This is one of two crossed handles of small parallel-jaw pliers. Its front straddles the jaws; its rear is the grip.

Datum: pivot axis on the midplane, x rearward along the straight back, y towards the back.

- A 6.35 mm thick jaw turns on a 3.94 mm pin at (−17.27, −1.06).
- Another 6.35 mm jaw slides on a 3.44 mm pin at (17.04, 3.00).
- A short 4.94 mm rivet is set in each side at (0, 0). The space between them stays open for wire.
- The other handle's cheeks pass outside, 9.75 mm apart inside.
- Worst loads: hand 200 N at x = 60; front pin 1,860 N; rear pin 950 N; pivot 3,010 N over both rivets.
- The palm needs support to x = 70. A finger pushes on the inner side to open the tool.
- At most 40 g; sweat and oil; 20,000 a year.

The front needs two thin, parallel cheeks and the rear a full, light grip. One folded sheet gives both. I use 1.5 mm HC460LA strip, pressed and zinc plated.

The cheeks are 6.43 mm apart inside, which leaves a jaw 0.04 mm a side. Outside they measure 9.43 mm, so the passing cheeks clear by 0.16 mm a side. The cheeks stay flat from ear to rear pin.

Holes are 4.0, 5.0 and 3.5 mm, each 0.06 mm over its pin. At the pivot, each rivet bears with 1,505 / (4.94 × 1.5) = 203 MPa on average, against the strip's 460 MPa yield. The front ear's 5.2 mm radius leaves 3.2 mm of metal round its hole.

Behind the fork, the edges roll inward into a tube about 10 mm deep, so the opening finger meets a narrow seam, not two open edges. A solid grip would add about 16 g and pass the 40 g limit. The seam keeps a 0.2 mm gap to drain the plating bath. Shallow coined rings on the back give oily fingers some hold.

CAD program (FreeCAD, mm):

```python
"""Inner handle."""

import FreeCAD as App
import Part
from FreeCAD import Vector
from math import asin, atan2, cos, degrees, radians, sin

arm = 17.3
screw_angle, guide_angle = 3.5, 10  # off the straight back of a handle
jaw_thick = 6.35
jaw_hole, slot_wide = 4, 3.5  # the handles are reamed to the same sizes
sheet = 1.5
side_play = 0.04  # keeps the tips in line; the nuts and the guide rivets draw the forks to it
fork_wide = jaw_thick + 2 * (side_play + sheet)
ear_r = 5.2
fork_front = -arm - 2 * ear_r  # the fold runs on past the ears with one radius, and is trimmed off ahead of the mouth
back, mouth, mouth_round, mouth_fillet = 11.3, 17.8, 2.7, 1.5
bow_start, bow_r, tail_cut = 40, 53, -10.2
tail_land, tail_round = 0.5, 6  # blunt the tail where it meets the palm
seam_start, seam_gap = 34, 0.2
cheek_top = back - mouth_round - 0.1  # just short of the fold, so that the cheeks stay flat where the jaws pass
cheek_back = [(mouth, cheek_top), (4, cheek_top), (-3.5, 7.4), (-8.6, 4), (-12, 2.9)]
cheek_front = [(-5, -8.4), (10, -5), (22.5, -0.7)]
throat_edge = [(28, 0.9), (30.5, 1.3), (32.5, 1.1), (seam_start, 0)]
neck_rows = [(fork_front, 24, fork_wide, mouth_round), (mouth, 24, fork_wide, mouth_round), (30, 13, fork_wide, 4),
             (32, 11.3, fork_wide, 4.2), (34.5, 10.4, fork_wide, 4.4), (bow_start, 10.2, fork_wide, 4.6)]
bow_rows = [neck_rows[-1], (50, 10.2, 10, 4.8), (60, 10.3, 10.4, 4.9), (70, 10.3, 10.9, 5),
            (80, 10.1, 11.3, 4.9), (90, 9.8, 11.6, 4.8), (100, 9.6, 11.9, 4.7)]
ring_count, ring_first, ring_pitch, ring_d = 9, 33, 5.4, 2.6
shoulder_across, shoulder_drop, shoulder_lean = 0.385, 1.6, 0.6  # share of the width; mm below the crest; cosine of its slope
line_wide, line_deep = 0.4, 0.15
hole_play = 0.06  # comes off the pins
centre_shank = 5 - hole_play
guide_d = slot_wide - hole_play
screw_shank = jaw_hole - hole_play  # plain through the jaw and both cheeks


def polar(r, angle):
    return Vector(r * cos(radians(angle)), r * sin(radians(angle)), 0)


screw_at, guide_at = polar(-arm, screw_angle), polar(arm, guide_angle)
bow_centre = Vector(bow_start, back - bow_r, 0)
tail_turn = degrees(asin((tail_cut - bow_centre.y) / bow_r))
tail_tip = bow_start + polar(bow_r, tail_turn).x - tail_land


def on_back(s):
    """The point s along the back of the grip, the way out of the back there, and the way along it."""
    turn = degrees(max(s - bow_start, 0) / bow_r)
    at = Vector(min(s, bow_start), bow_centre.y, 0) + polar(bow_r, 90 - turn)
    return at, polar(1, 90 - turn), polar(1, -turn)


def section(s, depth, wide, corner, inset):
    """The rounded outline of the grip, inset under its skin, s along its back."""
    at, out, _ = on_back(s)
    low, high, side, r = corner - depth, -corner, wide / 2 - corner, corner - inset
    corners = []
    for x, z, start in [(high, -side, -90), (high, side, 0), (low, side, 90), (low, -side, 180)]:
        turns = [polar(r, start + angle) for angle in (0, 45, 90)]
        corners.append([at + out * (x + p.x) + Vector(0, 0, z + p.y) for p in turns])
    edges = []
    for i, points in enumerate(corners):
        edges.append(Part.LineSegment(corners[i - 1][2], points[0]).toShape())
        edges.append(Part.Arc(*points).toShape())
    return Part.Wire(edges)


def grip(inset, deep=None):
    """The solid that lies inset under the grip's skin. With deep, its sides run on straight, as before the seam is closed."""
    skin = []
    for rows in (neck_rows, bow_rows):
        wires = [section(s, deep or depth, wide, corner, inset) for s, depth, wide, corner in rows]
        length = Part.makeLoft(wires, True, rows is neck_rows, False, 8)
        skin += [face for face in length.Faces if abs(face.CenterOfMass.x - bow_start) > 0.01]
    shell = Part.Compound(skin)
    shell.sewShape()
    return Part.makeSolid(shell)


def spline(points, start, end):
    """A smooth edge through the points, with its directions at both ends."""
    curve = Part.BSplineCurve()
    curve.interpolate(points, InitialTangent=start, FinalTangent=end)
    return curve.toShape()


def outline():
    """The handle seen from the side, as a block across its full width."""
    over, under = screw_at + polar(ear_r, 75), screw_at + polar(ear_r, 255)
    tip = tail_tip + 2 * tail_land
    front = [Vector(x, y, 0) for x, y in cheek_front]
    rear = [Vector(x, y, 0) for x, y in cheek_back[1:]]
    fillet_at = Vector(mouth - mouth_fillet, cheek_top + mouth_fillet, 0)
    fillet = [fillet_at + polar(mouth_fillet, angle) for angle in (0, -45, -90)]
    corners = [*throat_edge, (seam_start, tail_cut), (tip, tail_cut), (tip, 2 * back), (mouth, 2 * back)]
    lines = Part.makePolygon([front[-1], *[Vector(x, y, 0) for x, y in corners], fillet[0]])
    wire = Part.Wire([
        Part.Arc(over, screw_at + polar(ear_r, 180), under).toShape(),
        spline([under, *front], polar(1, -15), polar(1, 19)),
        *lines.Edges,
        Part.Arc(*fillet).toShape(),
        Part.LineSegment(fillet[2], rear[0]).toShape(),
        spline([*rear, over], polar(1, 180), polar(1, 165)),
    ])
    return Part.Face(wire).extrude(Vector(0, 0, 20)).translated(Vector(0, 0, -10))


def section_at(s):
    """Depth, width and corner radius of the grip, s along its back."""
    rows = neck_rows + bow_rows[1:]
    a, b = next((a, b) for a, b in zip(rows, rows[1:]) if s < b[0])
    return [p + (q - p) * (s - a[0]) / (b[0] - a[0]) for p, q in zip(a[1:], b[1:])]


def ring_place(s, row):
    """A ring's middle as (x, z), and how much the bow shortens it; row 0 is the crest, 1 and -1 the shoulders."""
    wide = section_at(s)[1]
    at, out, along = on_back(s)
    x = (at - out * (shoulder_drop * abs(row))).x
    return Vector(x, row * shoulder_across * wide, 0), along.x


def oval(s, row, r):
    """An upright oval bar at a ring's place, r before it is shortened."""
    at, lean = ring_place(s, row)
    long, across = r * lean, r * (shoulder_lean if row else 1)
    edge = Part.Ellipse(Vector(0, 0, 0), max(long, across), min(long, across)).toShape()
    face = Part.Face(Part.Wire([edge]))
    if across > long:
        face.rotate(Vector(0, 0, 0), Vector(0, 0, 1), 90)
    face.translate(at)
    return face.extrude(Vector(0, 0, 30))


def grooves():
    """The pattern that is coined into the back of a grip."""
    crest = [(ring_first + k * ring_pitch, 0) for k in range(ring_count)]
    shoulders = [(s + ring_pitch / 2, row) for s, _ in crest[:-1] for row in (1, -1)]
    lines = []
    for s, row in shoulders:
        for way in (1, -1):
            a, b = ring_place(s, row)[0], ring_place(s + way * ring_pitch / 2, 0)[0]
            run = b - a
            # the ends lie within the open middles of the rings
            line = Part.makeBox(run.Length - 2 * line_wide, line_wide, 30, Vector(line_wide, -line_wide / 2, 0))
            line.rotate(Vector(0, 0, 0), Vector(0, 0, 1), degrees(atan2(run.y, run.x)))
            line.translate(a)
            lines.append(line)
    rings = [oval(s, row, ring_d / 2) for s, row in crest + shoulders]
    middles = [oval(s, row, ring_d / 2 - line_wide) for s, row in crest + shoulders]
    pattern = rings[0].multiFuse(rings[1:] + lines).cut(middles)
    pattern.Placement = App.Placement(Vector(0, back + 1, 0), App.Rotation(Vector(1, 0, 0), 90))
    return pattern.cut(grip(line_deep, 35))


handle = grip(0).cut(grip(sheet)).common(outline())

tail_x = tail_tip - tail_round
tail_arc = Part.Arc(
    Vector(tail_x, 2 * back, tail_round),
    Vector(tail_x + tail_round, 2 * back, 0),
    Vector(tail_x, 2 * back, -tail_round),
).toShape()
tail_lines = Part.makePolygon([
    Vector(tail_x, 2 * back, -tail_round),
    Vector(tail_x, 2 * back, -1.5 * tail_round),
    Vector(tail_x + 2 * tail_round, 2 * back, -1.5 * tail_round),
    Vector(tail_x + 2 * tail_round, 2 * back, 1.5 * tail_round),
    Vector(tail_x, 2 * back, 1.5 * tail_round),
    Vector(tail_x, 2 * back, tail_round),
])
tail = Part.Face(Part.Wire([tail_arc, *tail_lines.Edges])).extrude(Vector(0, -4 * back, 0))
handle = handle.cut(tail)

for at, d in [(screw_at, screw_shank), (Vector(0, 0, 0), centre_shank), (guide_at, guide_d)]:
    handle = handle.cut(Part.makeCylinder((d + hole_play) / 2, 20, Vector(at.x, at.y, -10)))

seam = Part.makeCylinder(bow_r - 5, seam_gap, Vector(bow_centre.x, bow_centre.y, -seam_gap / 2))
handle = handle.cut(seam)

result = handle.cut(grooves()).removeSplitter()
Part.show(result)
```
